A motor's coils must be kept off its steel stack. One insulator goes in from each end of the stack, so 60,000 are needed a year.

- Stack: 29 mm long, eight poles 4.4 mm wide. The slots run from 14.4 mm radius behind the pole shoes to a yoke 19 mm from the axis.
- Coils: 24 turns of 0.475 mm wire a pole, in five layers 2.5 mm thick. A winding needle needs 1.2 mm between neighbouring poles.
- The wire crosses from coil to coil at one end and must lie taut, outside the coils.
- At the other end sits a 0.8 mm board with four 1.7 mm holes at 18.4 mm radius, at 22.5, 67.5, 112.5 and 157.5°. It must clear the coils.
- Room over the stack: 7 mm at the crossing end and 6 mm at the board's end, outside 13.7 mm radius and inside an octagon 38.4 mm across flats that narrows to about 37.6 mm.
- Winding temperature up to 120 °C.

Lining eight slots and guiding the wire in one piece calls for a moulding. PA6 flows into thin walls and is tough enough to be pushed into the slots; its ageing at 120 °C has to be tested.

The liners reach 14.2 mm down, just short of half the stack, so the same piece serves both ends. They are 0.92 mm thick at the root. Draft of 0.5° on both faces leaves 0.67 mm at the tip, which still has to fill. The price is room for copper.

On the stack's end a 0.7 mm flange carries the turns. They rise to about 3.5 mm, so the inner guards are 4 mm high and the outer rim 4.2 mm. The board then rests on the rim, clear of the coils. Guards of neighbouring poles leave the needle's 1.2 mm.

Eight pegs of 1.4 mm stand on the rim at 18.4 mm radius. They locate the board at one end and hold the crossing wires at the other.

The model, in CadQuery:

```python
"""Coil insulator. Lies on the stack's end at z = 0 and lines each slot to the middle of the stack. Lips and guards are wider than coil and shoe, and leave only the needle's way."""

from math import cos, pi, radians, sin, tan
import cadquery as cq

POLES = 8
POLE_W = 4.4
SHOE_BACK, SHOE_ANGLE, YOKE_IN = 14.4, 19.4, 19
LINER_T, LINER_PLAY, LINER_L, LINER_DRAFT = 0.92, 0.05, 14.2, 0.5
FLANGE_T, RIM_OUT, RIM_H, GUARD_H, NEEDLE_WAY = 0.7, 18.8, 4.2, 4, 1.2
PEG_AT = 18.4
PEG_D = 1.4
PEG_H = 1.4
PEG_POST_D = 2.2
PEG_POST_L = 2.9
COIL_IN = SHOE_BACK + LINER_T + LINER_PLAY
COIL_OUT = YOKE_IN - LINER_T - LINER_PLAY


def polar(radius, angle):
    return radius * cos(radians(angle)), radius * sin(radians(angle))


def both_sides(half):
    """A whole outline from its upper half."""
    return [(x, -y) for x, y in half] + half[::-1]


def octagon(apothem):
    return [polar(apothem / cos(pi / 8), 22.5 + 45 * k) for k in range(8)]


def slope(length, angle):
    return length * tan(radians(angle))


def slot_corners(inset=0):
    """A winding slot between the poles at 0 and 45 degrees, from one side of its mouth round to the other."""
    shoe, pole, yoke = SHOE_BACK + inset, POLE_W / 2 + inset, YOKE_IN - inset
    half = [(shoe, slope(shoe, SHOE_ANGLE)), (shoe, pole), (yoke, pole)]
    other = [((x + y) * cos(pi / 4), (x - y) * cos(pi / 4)) for x, y in half[::-1]]
    return [*half, (yoke, slope(yoke, 22.5)), *other]


lean = slope(LINER_L, LINER_DRAFT)
inner, back = LINER_PLAY + LINER_T, SHOE_BACK + LINER_PLAY


def lip(x, thinning=0):
    return x, slope(x, 22.5) - (NEEDLE_WAY / 2 + thinning) / cos(pi / 8)


def liner(thinning):
    wall = slot_corners(LINER_PLAY + thinning) + slot_corners(inner - thinning)[::-1]
    wall[0], wall[-1] = [lip(x, thinning) for x, y in (wall[0], wall[-1])]
    wall[6], wall[7] = [((x + y) * cos(pi / 4), (x - y) * cos(pi / 4)) for x, y in (wall[0], wall[-1])]
    return wall


one_liner = (
    cq.Workplane("XY")
    .polyline(liner(0)).close()
    .workplane(offset=-LINER_L)
    .polyline(liner(lean)).close()
    .loft(ruled=True)
)

guard = (
    cq.Workplane("XY", origin=(0, 0, FLANGE_T))
    .polyline(both_sides([lip(back), lip(COIL_IN)])).close()
    .extrude(GUARD_H - FLANGE_T, taper=LINER_DRAFT)
)
pole_cover = (
    cq.Workplane("XY")
    .polyline(both_sides([
        lip(back),
        lip(COIL_IN),
        (COIL_IN, POLE_W / 2 + inner),
        (YOKE_IN - LINER_PLAY, POLE_W / 2 + inner),
    ])).close()
    .extrude(FLANGE_T)
    .union(guard)
)

coil_space = cq.Workplane("XY").polyline(octagon(COIL_OUT)).close().extrude(RIM_H, taper=-LINER_DRAFT)
insulator = (
    cq.Workplane("XY")
    .polyline(octagon(RIM_OUT)).close()
    .extrude(RIM_H, taper=LINER_DRAFT)
    .cut(coil_space)
)
for part in (pole_cover, one_liner):
    for k in range(POLES):
        insulator = insulator.union(part.rotate((0, 0, 0), (0, 0, 1), 360 / POLES * k))

posts = (
    cq.Workplane("XY")
    .polarArray(PEG_AT + (PEG_POST_L - PEG_POST_D) / 2, 22.5, 360, POLES)
    .slot2D(PEG_POST_L, PEG_POST_D)
    .extrude(RIM_H, taper=1)
)
peg = cq.Solid.makeCone(PEG_D / 2, PEG_D / 2 - 0.1, PEG_H)
pegs = (
    cq.Workplane("XY", origin=(0, 0, RIM_H))
    .polarArray(PEG_AT, 22.5, 360, POLES)
    .eachpoint(lambda loc: peg.moved(loc), True)
)

result = insulator.union(posts).union(pegs)
```
